This swinging arm carries the left drive wheel of a 3.9 kg floor robot, with its motor and gears. 60,000 a year.

Datum: pivot axis, z = 0 at the motor's face, z outboard, x toward the axle (3° below horizontal with the wheel up).

- Motor: 27.7 diameter, 32.6 long, inboard, on the pivot. Boss 10, two M2.5 threads at y ±8.
- Gear pins 2 mm at x 10.5, 23.5, 39.1. Axle at x 58. Gears fill z 2.7 to 12.3, with tip radii 7.4, 9.9, 12.4, 15.2.
- Axle bearings 8 × 16 × 5. Tyre's middle at z −9. The hub leaves a 21 mm bore round the axle from z −4 to −10.
- Inboard saddle: bore 31.7, z −19.5 to −22.3. A separate cover carries the outboard pivot.
- Spring: 20 N rearward, 26 above the pivot, at z 11.
- Roof 18 above the pivot, slotted from z 2.4 to 13.6, but only from z 8.4 where it lies more than 4.5 ahead of the pivot. The slot's rear end, 9.9 behind the pivot, stops the arm after 27° of drop.
- Upper stop: a rib under the roof, z 5 to 15, meets the case 18 above the axle with the wheel up.
- Drop switch on the roof: at full drop the arm holds its lever flat, 9.9 behind the pivot. The lever lies 21.3 to 24.5 above the pivot and ends at z 4.9.
- Wheel load 38 N. Dust and hair.

The arm has to be gear case, motor mount and hinge at once, so I mould it in one piece in ABS, parted at the case's rim.

- The case is 13 deep with 1.8 walls and a 2 mm floor. Its outline follows the gears and leaves about 1 mm round the largest two.
- A tube round the motor ends in the 31.4 journal. That keeps the motor's weight on the pivot, where it hardly loads the wheel.
- A 20 mm collar fits inside the hub's bore and holds the two bearings, 7 mm apart between centres. The tyre's middle lies only 1.5 beyond the inner one, which then takes 38 × 8.5 / 7 = 46 N.
- The spring's lug is 4 thick with its eye at radius 26.5. It flares into the case, so 20 N bends it to only about 2 MPa where it leaves the case. Its rear flank stands upright at full drop and meets the slot's end flat.
- Pins sit in blind holes, which keep them from wandering.

The model, in CadQuery:

```python
"""Left arm."""

import math
import cadquery as cq

WALL, THIN = 2.8, 2.0  # shells; small housings
DRAFT = 0.6
SMALL = {"boss": 5.2, "pilot": 1.8, "hole": 2.5, "head": 4.8}  # for thread-forming screws 2.2
PINION = (0.5, 14, 0.3)
FIRST = ((0.5, 28, -0.3), (0.5, 14, 0.3))
SECOND = ((0.5, 38, -0.3), (0.6, 12, 0.3))
THIRD = ((0.6, 40, -0.3), (0.7, 12, 0.3))
AXLE_GEAR = (0.7, 42, -0.3)
GEAR_Z = (2.7, 12.3)
GEAR_PIN = (2, 14)
PIN_FLOOR = 0.9
CASE_H, CASE_WALL, GRIP = 13, 1.8, 0.05  # grip: interference of steel pressed into plastic
BEARING = (8, 16, 5)  # 688: bore, outside, width
MOTOR_D = 27.7
MOTOR_BOSS = 10
MOTOR_SCREWS = [(0, 8), (0, -8)]


def centres(*meshes):
    """Where the shafts of a straight gear train stand, from the motor on."""
    steps = [a[0] * (a[1] + b[1]) / 2 for a, b in meshes]
    return [sum(steps[:k]) for k in range(len(steps) + 1)]


TYRE_D = 70
WHEEL_MESHES = [(PINION, FIRST[0]), (FIRST[1], SECOND[0]), (SECOND[1], THIRD[0]), (THIRD[1], AXLE_GEAR)]
ARM_SHAFTS = centres(*WHEEL_MESHES)
ARM_L, ARM_X, ARM_RADII = ARM_SHAFTS[-1], 124, {0: 17, 2: 14, 3: 15.2, 4: 18}
ARM_SCREWS = [(13, 12), (13, -12), (46, 16), (46, -16)]
PIVOT_Z, ARM_DROP = 38, 27
ARM_SLOPE = math.degrees(math.asin((PIVOT_Z - TYRE_D / 2) / ARM_L))
JOURNAL_D = 31.4
COLLAR_D = 20
COLLAR_L = 10
LUG_R, LUG_W, LUG_T, LUG_LEAN, LUG_ROOT = 26.5, 7, 4, 13, 12
LUG_FLARE, LUG_RIB = ARM_DROP - LUG_LEAN, (23, 2.4, 10)  # its rear flank stands upright at full drop; height, thickness and depth of the rib along it
WELL_X = (104.5, 142)


def sin(a):
    return math.sin(math.radians(a))


def cos(a):
    return math.cos(math.radians(a))


def polar(r, a, about=(0, 0)):
    return about[0] + r * cos(a), about[1] + r * sin(a)


LUG_FLANK = LUG_R * sin(LUG_FLARE) + LUG_W / 2  # from the pivot


def level(z, turn=0):
    """A workplane at height z, turned about the pivot."""
    return cq.Workplane("XY", origin=(0, 0, z)).transformed(rotate=(0, 0, turn))


def link(plane, xa, ra, xb, rb):
    """Two circles on the x axis and their common tangents."""
    a = math.degrees(math.acos((ra - rb) / (xb - xa)))
    p, q, r, s = polar(ra, a, (xa, 0)), polar(ra, -a, (xa, 0)), polar(rb, -a, (xb, 0)), polar(rb, a, (xb, 0))
    return plane.moveTo(*p).threePointArc((xa - ra, 0), q).lineTo(*r).threePointArc((xb + rb, 0), s).close()


def discs(d, points, start, end, draft=DRAFT):
    """Round pegs from start to end; they narrow toward end by the draft."""
    return level(start).pushPoints(points).circle(d / 2).extrude(end - start, taper=draft)


def case_body(shafts, radii, end, draft, inset=0):
    """The links along the gear train, from the case's rim down to end."""
    stations = [(shafts[k], r - inset) for k, r in radii.items()]
    first, *others = [
        link(level(CASE_H), *a, *b).extrude(end - CASE_H, taper=draft) for a, b in zip(stations, stations[1:])
    ]
    for other in others:
        first = first.union(other)
    return first


def bearing_seat(at, mouth, floor):
    """A lead-in, a drafted guide, and the straight land that grips the outer ring."""
    r, way = (BEARING[1] - GRIP) / 2, math.copysign(1, mouth - floor)
    return (
        cq.Workplane("XZ", origin=(at[0], at[1], 0))
        .polyline([(0, mouth), (r + 0.4, mouth), (r + 0.04, mouth - way * 0.4), (r, floor + way * 2.8), (r, floor), (0, floor)])
        .close()
        .revolve(360, (0, 0, 0), (0, 1, 0))
    )


lean, axle = 90 + LUG_LEAN + ARM_SLOPE, (ARM_L, 0)
sleeve = ARM_X - WELL_X[0] - 0.3
pins = [(x, 0) for x in ARM_SHAFTS[1:-1]]

arm = case_body(ARM_SHAFTS, ARM_RADII, 0, 1).union(discs(SMALL["boss"] + 1.2, ARM_SCREWS, CASE_H, 0, 1))

# The spring's lug flares into the case, and a rib ties it down the wall and works the drop switch
lug = link(
    level(CASE_H, lean), LUG_ROOT, LUG_W / 2 + (LUG_R - LUG_ROOT) * sin(LUG_FLARE), LUG_R, LUG_W / 2
).extrude(-LUG_T, taper=DRAFT)
rib = (
    level(CASE_H, lean + LUG_FLARE)
    .moveTo((LUG_ROOT + LUG_RIB[0]) / 2, LUG_RIB[1] / 2 - LUG_FLANK)
    .rect(LUG_RIB[0] - LUG_ROOT, LUG_RIB[1])
    .extrude(-LUG_RIB[2], taper=DRAFT)
)
arm = arm.union(lug).union(rib)

# a shallow groove across its underside
groove = level(0).moveTo(ARM_SHAFTS[3], -ARM_RADII[3] - 0.7).rect(1.4, 2.6).extrude(CASE_H, taper=1)
arm = arm.cut(groove)

arm = (
    arm.union(discs(JOURNAL_D + 2, [(0, 0)], 0, -sleeve, 1))
    .union(discs(JOURNAL_D, [(0, 0)], -sleeve, -sleeve - WALL - 0.5))
    .cut(discs(MOTOR_D + 0.9, [(0, 0)], -sleeve - WALL - 0.5, 0))
    .union(discs(COLLAR_D, [axle], 0, -COLLAR_L, 1))
)

# Hollows the case, and gives it the seats of motor and pins
hollow = case_body(ARM_SHAFTS, ARM_RADII, THIN, DRAFT, CASE_WALL).cut(
    discs(SMALL["boss"], ARM_SCREWS, CASE_H, THIN, -DRAFT)
)
arm = (
    arm.cut(hollow)
    .union(discs(4.6, pins, THIN, GEAR_Z[0] - 0.15, 0))
    .cut(discs(GEAR_PIN[0] - 0.03, pins, PIN_FLOOR, GEAR_Z[0], 0))
    .cut(discs(MOTOR_BOSS + 0.1, [(0, 0)], 0, THIN, 0))
    .cut(discs(2.8, MOTOR_SCREWS, 0, THIN, 0))
    .cut(discs(SMALL["pilot"], ARM_SCREWS, CASE_H, CASE_H - 10))
)

arm = (
    arm.cut(bearing_seat(axle, THIN, THIN - BEARING[2]))
    .cut(bearing_seat(axle, -COLLAR_L, BEARING[2] - COLLAR_L))
    .cut(discs(BEARING[1] - 1.8, [axle], THIN - BEARING[2], BEARING[2] - COLLAR_L, 5))
    .cut(discs(2.2, [polar(LUG_R, lean)], CASE_H, CASE_H - LUG_T))
)

result = arm
```
